Light from an LED at the back of a server bay has to reach a dot on a drive tray's front, past the drive. Take the crossbar's front face on the axis of a straight 1.7 mm channel as datum: the channel's rear mouth is 103.6 mm behind it, with the LED just beyond, and the dot is a 1.7 mm hole that ends 10 mm in front, offset 2.5 mm right and 3.9 mm up. Between them the way is free along that offset from 8.6 mm in front up to a steel plate on the crossbar's face, whose window for the piece is 1.9 mm wide and starts 0.65 mm from the axis. In the crossbar's face a slot 1.7 mm wide and 3.7 deep lets the piece stand up to 1.8 mm off the axis, and behind that slot it has at most 0.2 mm of room that way. A second slot 1.4 mm wide and 1.5 deep in the same face follows the same line to 7 mm from the axis, its last 1.5 mm closed in front by the plate, and the piece, threaded in from the front, must neither turn nor slide.

The pipe is one injection moulding in clear polycarbonate, 1.5 mm in diameter, which leaves 0.1 mm all round in its channel. It is 113.3 mm long: its rear end stays 0.3 mm inside the channel's mouth and its front end is flush with the dot's face.

The sideways step is √(2.5² + 3.9²) = 4.6 mm. Two equal arcs make it over 13 mm of length, which gives a bend radius of 10.3 mm. They run from 7.5 mm in front of the crossbar's face to 5.5 mm behind it. At the face the pipe's middle is 10.28 − √(10.28² − 5.5²) = 1.6 mm off the axis, within the slot's 1.8 mm, and its near side 10.28 − √(11.03² − 5.5²) = 0.72 mm, just clear of the window's edge at 0.65 mm. At the slot's floor, 3.7 mm behind the face, the middle is still 10.28 − √(10.28² − 1.8²) = 0.16 mm off, within the 0.2 mm there. Light running straight into the bend meets the outer wall with a sine of at least 9.5 / 11.0 = 0.86. Polycarbonate reflects it totally above 1 / 1.58 = 0.63, so it stays inside.

A tab 1.2 mm thick and 1.3 mm long lies in the crossbar's second slot. It keeps the pipe from turning, and the slot's floor and the plate hold it lengthwise. The front edge is rounded by 0.2 mm to enter its hole.

The part in CadQuery (millimetres):

```python
"""Upper light pipe. Along y, with its jog toward +x."""

from math import hypot
import cadquery as cq

PLAY = 0.2
RAIL_L = 103.6
FACE = -10
DOT_X, DOT_Z = -33.5, 2.3
PIPE_D = 1.5
PIPE_X = -36
PIPE_Z = (-1.6, -4.2)
JOG_FROM, JOG_TO, PIPE_END = -7.5, 5.5, RAIL_L - 0.3
TAB_T, TAB_Y, TAB_REACH = 1.2, (0.1, 1.4), 1.8


def pipe_jog(k):
    """How far pipe k steps from its channel to its dot."""
    return hypot(DOT_X - PIPE_X, (DOT_Z, -DOT_Z)[k] - PIPE_Z[k])


def jogged(k, y):
    """How far pipe k has stepped aside at this y, in the rear half of its jog."""
    jog = pipe_jog(k)
    radius = ((JOG_TO - JOG_FROM) ** 2 + jog ** 2) / (4 * jog)
    return radius - (radius ** 2 - (JOG_TO - y) ** 2) ** 0.5


k = 0

jog = pipe_jog(k)
path = (
    cq.Workplane("XY")
    .moveTo(0, PIPE_END)
    .lineTo(0, JOG_TO)
    .tangentArcPoint((jog / 2, (JOG_FROM + JOG_TO) / 2), relative=False)
    .tangentArcPoint((jog, JOG_FROM), relative=False)
    .lineTo(jog, FACE)
)
pipe = (
    cq.Workplane("XZ", origin=(0, PIPE_END, 0))
    .circle(PIPE_D / 2)
    .sweep(path)
    .faces("<Y")
    .edges()
    .fillet(PLAY)
)

# The tab keeps the pipe from turning, and lies between the steel plate and the floor of its slot.
tab_x = jogged(k, sum(TAB_Y) / 2)
tab = (
    cq.Workplane("XY")
    .box(jog + TAB_REACH - tab_x, TAB_Y[1] - TAB_Y[0], TAB_T, centered=(False, False, True))
    .translate((tab_x, TAB_Y[0], 0))
)

result = pipe.union(tab)
```
